A spur pinion is keyed on a 22 mm motor shaft, and something must hold it axially against the shaft's shoulder. The shaft's end has an M6 thread and lies 1 mm inside the pinion's end face. That face is flat from the 23 mm mouth of the bore out to the tooth roots at 41 mm, but for the 6 mm wide keyway, which opens in it and reaches 13.8 mm from the axis. The floor of the pinion's pocket lies 6 mm beyond the face, so part and screw together must stay within that. The screw pulls with about 9 kN; the straight teeth add no thrust. It runs in grease at up to 3,000 rpm. We build 300 a year.

The part bridges the bore and presses on the pinion alone, since the shaft ends 1 mm short. A diameter of 30 mm leaves a ring from 23 to 30 mm, 291 mm², of which the keyway takes 15, so 9 kN on 276 mm² gives about 33 MPa. It also stays well inside the tooth roots.

The 6 mm of room settles the screw. A socket head on a plate this thick would need 4.5 + 6 = 10.5 mm and strike the pocket's floor. A countersunk M6 sinks flush, and 4.5 mm of thickness holds its 3.6 mm cone with 0.9 mm of straight hole beneath; 1.5 mm of room remains. It is turned and parted from C45 bar in one chucking, which keeps cone and rim concentric for running at speed.

CAD program (CadQuery, mm):

```python
"""End washer."""

import cadquery as cq

END_WASHER_THICK = 4.5
END_WASHER_PROFILE = [(3.3, 0), (15, 0), (15, END_WASHER_THICK), (6.9, END_WASHER_THICK), (3.3, END_WASHER_THICK - 3.6)]

result = (
    cq.Workplane("XZ")
    .polyline(END_WASHER_PROFILE)
    .close()
    .revolve(360, (0, 0, 0), (0, 1, 0))
    .faces(">Z")
    .edges(cq.selectors.RadiusNthSelector(-1))
    .chamfer(0.5)
)
```
